On the right flank of a robot vacuum's moving bumper, an infrared sensor follows the wall through this window, which must pass infrared, hide the sensor from view and also hold it. With the datum on the floor under the robot's centre (x forward, y left, z up), the sensor is 9 × 22 × 7 mm, upright, centred at x 30, z 46, with its lens face at y −162. The window lies against the back of an oval bezel, 27 × 44 mm outside and 19 × 36 mm in its opening; that back is a cone of 168.1 mm radius at z 46, 0.02 mm smaller for each millimetre of height. It sees dust, damp cloths and light knocks, and 60,000 are needed a year.

Smoked polycarbonate suits the job: its dye looks dark but lets near infrared through, and it survives knocks. It is injection moulded, because pane and sensor holder are then one piece.

The pane is an oval of 24 × 41 mm. That overlaps the bezel's opening by about 2.6 mm all round, enough for a line of glue, and stays inside the bezel's outline. It is 1.5 mm thick and follows the same cone as the bezel's back, 0.05 mm clear of it, so the glue film is even.

Behind it stands a frame with a pocket of 9.3 × 22.3 mm. The sensor slides in from inside with at least 0.1 mm to each side, and its lenses always look through the middle of the pane. The frame takes only the front 3 mm of the sensor and has no catch, so a bead of glue between the frame's edge and the sensor's sides must keep it in. The frame's root is rounded by 0.7 mm, and the frame is drafted along the sensor's axis, so the tool opens without slides.

The model, in build123d:

```python
"""Side window."""

from math import hypot
from build123d import *

DRAFT = 0.6
WALL = 2.5
RADIUS, HEIGHT = 172.5, 98
SKIRT_Z = 17
LEAN = 0.02  # the side walls lean in by this much a millimetre
SIDE_WINDOW, SIDE_WINDOW_X, SIDE_WINDOW_Z = (22, 39), 30, 46
CUT, KEEP = Mode.SUBTRACT, Mode.INTERSECT


def pads(width, height, *points, r=0):
    with BuildSketch() as sketch:
        with Locations(*(points or [(0, 0)])):
            RectangleRounded(width, height, r) if r else Rectangle(width, height)
    return sketch.sketch


def oval(width, height, *points):
    with BuildSketch() as sketch:
        with Locations(*(points or [(0, 0)])):
            SlotOverall(max(width, height), min(width, height), rotation=90 * (height > width))
    return sketch.sketch


def solids(sketch, start, end, along="Z", draft=DRAFT):
    """The sketch, full size at start, narrowing by the draft toward end. Along X it is drawn as (y, z), along Y as (x, z)."""
    plane, way = {"Z": (Plane.XY, 1), "X": (Plane.YZ, 1), "Y": (Plane.XZ, -1)}[along]
    bodies = []
    for face in sketch.faces():
        body = Solid.extrude(face, (0, 0, abs(end - start)))
        if draft:
            body = body.draft(body.faces().sort_by(Axis.Z)[1:-1], Plane.XY, draft)
        bodies.append(plane.offset(way * start) * (body if way * (end - start) > 0 else body.mirror(Plane.XY)))
    return bodies


def rise(sketch, start, end, mode=Mode.ADD, along="Z", draft=DRAFT):
    """A drafted extrusion: a wall or boss from its root to its tip, or a pocket from its mouth to its floor."""
    add(solids(sketch, start, end, along, draft), mode=mode)


def straight(sketch, start, end, mode=Mode.ADD, along="Z"):
    rise(sketch, start, end, mode, along, 0)


def skin_r(z):
    return RADIUS - LEAN * (z - SKIRT_Z)


def inside_skin(inset):
    """All that lies so far inside the robot's side wall."""
    return Rot(0, 0, 90) * Solid.make_cone(skin_r(0) - inset, skin_r(HEIGHT) - inset, HEIGHT)


def skin(inset, mode):
    add(inside_skin(inset), mode=mode)


def side_opening(grow=0):
    return oval(SIDE_WINDOW[0] + 2 * grow, SIDE_WINDOW[1] + 2 * grow, (SIDE_WINDOW_X, SIDE_WINDOW_Z))


SIDE_EYE, SIDE_EYE_Y = (9, 22, 7), -161  # the wall sensor's size, and a level 1 mm behind its lens face

with BuildPart() as holder:
    rise(pads(SIDE_EYE[0] + 3, SIDE_EYE[1] + 3, (SIDE_WINDOW_X, SIDE_WINDOW_Z)), SIDE_EYE_Y - 6, SIDE_EYE_Y + 2, along="Y")
    rise(pads(SIDE_EYE[0] + 0.3, SIDE_EYE[1] + 0.3, (SIDE_WINDOW_X, SIDE_WINDOW_Z)), SIDE_EYE_Y + 2, SIDE_EYE_Y - 6, CUT, "Y")
with BuildPart() as window:
    straight(side_opening(1), -RADIUS + 16, -RADIUS, along="Y")
    skin(WALL + 2.85, CUT)
    add(holder.part)
    fillet(window.edges(Select.NEW).filter_by(lambda edge: abs(hypot(*tuple(edge @ 0.5)[:2]) - skin_r((edge @ 0.5).Z) + WALL + 2.85) < 0.01), 0.7)
    skin(WALL + 1.35, KEEP)

result = window.part
```
